The top section of a telescopic shaft carries steering torque, up to 10 N m, from a belt pulley down into the next section while a camera column rises and falls. Distances are from the top of the pulley's hub, which is 23.5 mm long and can be bored to suit. The next section is a square tube, 12 mm outside with 0.9 mm walls and 445.5 mm long; its mouth moves between 24 and 409 mm below the datum. A guide 30 mm long, with walls of at least 0.9 mm, sits in that mouth and is also made to suit. Sliding friction pushes and pulls along the shaft, so the pulley must not slip off. One per pedestal, 80 a year.

Torque has to pass at every extension, so the section must be one that slides and cannot turn. Bright square bar does this as it comes from the mill; the rod is only sawn, cross-drilled and blacked.

The tube is 10.2 mm inside. With 1 mm of guide on each side, 8 mm is the largest standard square that fits. At 10 N m its shear stress is 10,000/(0.208 × 8³) = 94 MPa, which C45 takes easily.

The length is 449.5 mm. Fully extended, the guide's lower end is 439 mm down, so the rod still fills it with 10.5 mm to spare. Fully closed, the rod stops 20 mm short of the tube's far end.

A 3 mm cross hole, 3.3 mm from the top, takes a spring pin through the pulley's hub. The pin holds the pulley endwise; the square carries the torque.

CAD program (CadQuery, mm):

```python
"""Shaft rod. z points up; the top of the pulley's hub, level with the rod's top end, is z = 1239.5."""

import cadquery as cq

SHAFT_SIDES = (8, 12, 16)
SHAFT_ROD_Z = (790, 1239.5)

SHAFT_PIN_Z = SHAFT_ROD_Z[1] - 3.3

rod = (
    cq.Workplane("XY", origin=(0, 0, SHAFT_ROD_Z[0]))
    .box(SHAFT_SIDES[0], SHAFT_SIDES[0], SHAFT_ROD_Z[1] - SHAFT_ROD_Z[0], centered=(True, True, False))
    .faces(">X")
    .workplane(origin=(0, 0, SHAFT_PIN_Z))
    .hole(3)
)

result = rod
```
